The front end of a spraying drone's right skid hangs from the frame on this bracket, under the front arm's clamp.

- Datum: the clamp's centre on the lower deck's flat underside. Coordinates are (back, outboard, up) in mm.
- Four M5 clamp bolts go up from below through the deck at (6.9, 39.0), (-39.0, 6.9), (39.0, -6.9) and (-6.9, -39.0).
- The skid's leg is a 25 mm tube with two cross holes for M5, centred at (-32.5, 55.5, -32.9) and (-47.1, 67.0, -59.0). The holes point outboard, 23.8 degrees above level.
- A deck screw's head, 7.6 mm across, sits at (65.9, 29.5).
- Hard landing: 457 N upward on the skid at (128.9, 121.5). The skid's rear end has its own mounting.
- Mud, fertiliser and wash water.
- 3,000 a year.

The deck is level and the tube's bolts lean, so the bracket needs two flat faces at an angle. One bend does that: a plate under the deck and a wing folded down 66 degrees, square to the leg's bolts. The tube lies against the wing's inner face.

I laser-cut it from 6 mm 5052-H32, which bends at a 9 mm radius without cracking, and anodise it. A casting would need a tool for only 3,000 pieces.

The landing load acts 82.5 mm outboard of the outermost clamp bolt, which gives 37.7 N m. Across 103 mm of net width and 6 mm of thickness that is 61 MPa, about a third of yield. The skid's rear mounting shares the load's lever fore and aft; a drop test must show how much twist is left here.

The fold is 110 mm long. The plate's rear edge clears the deck screw's head by about 6 mm. Below the upper bolt the wing narrows toward the lower one, and the plate's inboard corners are cut away, since little load reaches them. All six holes are 5.5 mm.

The part in CadQuery (millimetres):

```python
"""Right leg bracket, in the aircraft's coordinates: x runs back, y outboard from the centre line, z up from the ground.
The brief's datum lies at (-253.9, 98.5, 257.5)."""

import math
import cadquery as cq

ROTOR_X, ROTOR_Y, ARM_Z = 598, 590, 290  # where each motor's axis crosses its arm's
FRONT_SWEEP = 55  # of the arms, from the centre line
SKID_D = 25
SKID = [(-280, -149, 236), (-346, -201, 118)]  # the left one's corners
SKID_BOLTS = (14, 46)  # from each end
DECK_T = 2.5
BEAM_H = 60
LOW_DECK = ARM_Z - BEAM_H / 2
LEG_T, LEG_BEND = 6, 9
ARM_END = 640
CLAMP_L = 80
CLAMP_BOLTS = 28
CLEAR = {5: 5.5}


def lean(height, angle):
    """What a wall of this height moves in by its draft."""
    return abs(height) * math.tan(math.radians(angle))


def clamp_bolts():
    frame = cq.Location((-ROTOR_X, -ROTOR_Y, ARM_Z), (0, 0, 1), FRONT_SWEEP - 180)
    frame = frame * cq.Location((CLAMP_L / 2 - ARM_END, 0, 0))
    half = CLAMP_BOLTS
    return [(frame * cq.Location((x, y, 0))).toTuple()[0][:2] for x in (-half, half) for y in (-half, half)]


def leg_bolts():
    """The bolts through one end of a skid: each as a plane on the tube's axis, whose z points out through the bracket."""
    top, below = (cq.Vector(*corner) for corner in SKID)
    down = (below - top).normalized()
    out = down.cross(cq.Vector(1, 0, 0)).normalized()
    return [cq.Plane(origin=top + down * way, xDir=down, normal=out) for way in SKID_BOLTS]


def make_left_leg_bracket():
    """Hangs on the front arm's clamp bolts; the skid is bolted inside its wing."""
    top, bolts = LOW_DECK - DECK_T, leg_bolts()
    out = bolts[0].zDir
    angle, inner = math.degrees(math.acos(out.z)), bolts[0].toWorldCoords((0, 0, SKID_D / 2))
    y = inner.y + (top - LEG_T - inner.z) / math.tan(math.radians(angle)) + lean(LEG_BEND, angle / 2)
    x0, x1 = -306, -196

    plate = (
        cq.Workplane("XY", origin=(0, 0, top - LEG_T))
        .polyline([(x1, y), (x0, y), (x0, -98), (-268, -47), (-252, -47), (-202, -84)])
        .close()
        .extrude(LEG_T)
        .pushPoints(clamp_bolts())
        .circle(CLEAR[5] / 2)
        .cutThruAll()
    )

    def on_bend(radius, turn):
        turn = math.radians(turn)
        return y - radius * math.sin(turn), top - LEG_T - LEG_BEND + radius * math.cos(turn)

    outer = LEG_BEND + LEG_T
    bend = (
        cq.Workplane("YZ", origin=(x0, 0, 0))
        .moveTo(*on_bend(outer, 0))
        .threePointArc(on_bend(outer, angle / 2), on_bend(outer, angle))
        .lineTo(*on_bend(LEG_BEND, angle))
        .threePointArc(on_bend(LEG_BEND, angle / 2), on_bend(LEG_BEND, 0))
        .close()
        .extrude(x1 - x0)
    )

    # down past the lower bolt, and back to its fold through the other corners
    wing = cq.Plane(origin=(x1, *on_bend(LEG_BEND, angle)), xDir=(-1, 0, 0), normal=out)
    tip = [wing.toLocalCoords(bolts[1].toWorldCoords((13, way * 14, 0))).toTuple()[:2] for way in (-1, 1)]
    outline = (
        cq.Sketch()
        .polygon([(0, 0), (x1 - x0, 0), *sorted(tip, reverse=True), (50, 32), (0, 20), (0, 0)])
        .vertices("not(<Y)")
        .fillet(4)
    )
    tab = (
        cq.Workplane(wing)
        .placeSketch(outline)
        .extrude(LEG_T)
        .pushPoints([wing.toLocalCoords(bolt.origin).toTuple()[:2] for bolt in bolts])
        .circle(CLEAR[5] / 2)
        .cutThruAll()
    )
    return plate.union(bend).union(tab)


def make_right_leg_bracket():
    return make_left_leg_bracket().mirror("XZ")


result = make_right_leg_bracket()
```
